- Job: carries the weld current into thin nickel strip on a battery cell, and presses the strip down.
- Datum: the contact point on the strip; heights go up from there.
- Holder: a slit clamp with a 3.02 mm hole grips it from 31 to 55 mm.
- Neighbour: a second electrode of opposite polarity, parallel, its axis 4.2 mm away. They must not touch.
- Load: 39 N along the axis.
- Current: about 2,550 A rms for 5 ms, once every 2 s.
- The tip wears and is dressed by hand; the user should be able to feed it down several times before replacing it.
- Nothing limits the length above the clamp up to 90 mm.
- 400 a year in new machines, and spares on top.

Current and wear decide this piece. Copper keeps it cool: the 31 mm below the clamp has about 0.09 milliohm, so a pulse leaves 2,550² x 0.00009 x 0.005 = 2.9 J in 1.8 g of metal, a mean rise of some 4 °C. The narrow tip gets hotter.

Drawn 3 mm rod fits the holder as it comes, so only the ends are turned. Two such rods on 4.2 mm centres stay 1.2 mm apart.

The last 5 mm taper to a flat 1.4 mm across. That puts 39 N on 1.5 mm², or 25 MPa, and widens the gap between the two contacts to 2.8 mm, so that more of the current has to go through the cell's face.

At 75 mm long, 20 mm stands above the clamp as stock to feed down after dressing. A 0.3 mm chamfer at the top helps the rod into its hole.

CAD program (build123d, mm):

```python
"""Electrode."""

from functools import cache
from build123d import *

ELECTRODE_D = 3
ELECTRODE_L = 75
TIP_D = 1.4
TIP_L = 5


def polygon(points, plane=Plane.XY):
    with BuildSketch(plane) as sketch:
        with BuildLine():
            Polyline(*points, close=True)
        make_face()
    return sketch.sketch


def turned(outline, mode=Mode.ADD):
    """Revolves an outline of (radius, z)."""
    revolve(polygon(outline, Plane.XZ), Axis.Z, mode=mode)


@cache
def make_electrode():
    r = ELECTRODE_D / 2
    with BuildPart() as rod:
        turned([(0, 0), (TIP_D / 2, 0), (r, TIP_L), (r, ELECTRODE_L - 0.3), (r - 0.3, ELECTRODE_L), (0, ELECTRODE_L)])
    return rod.part


result = make_electrode()
```
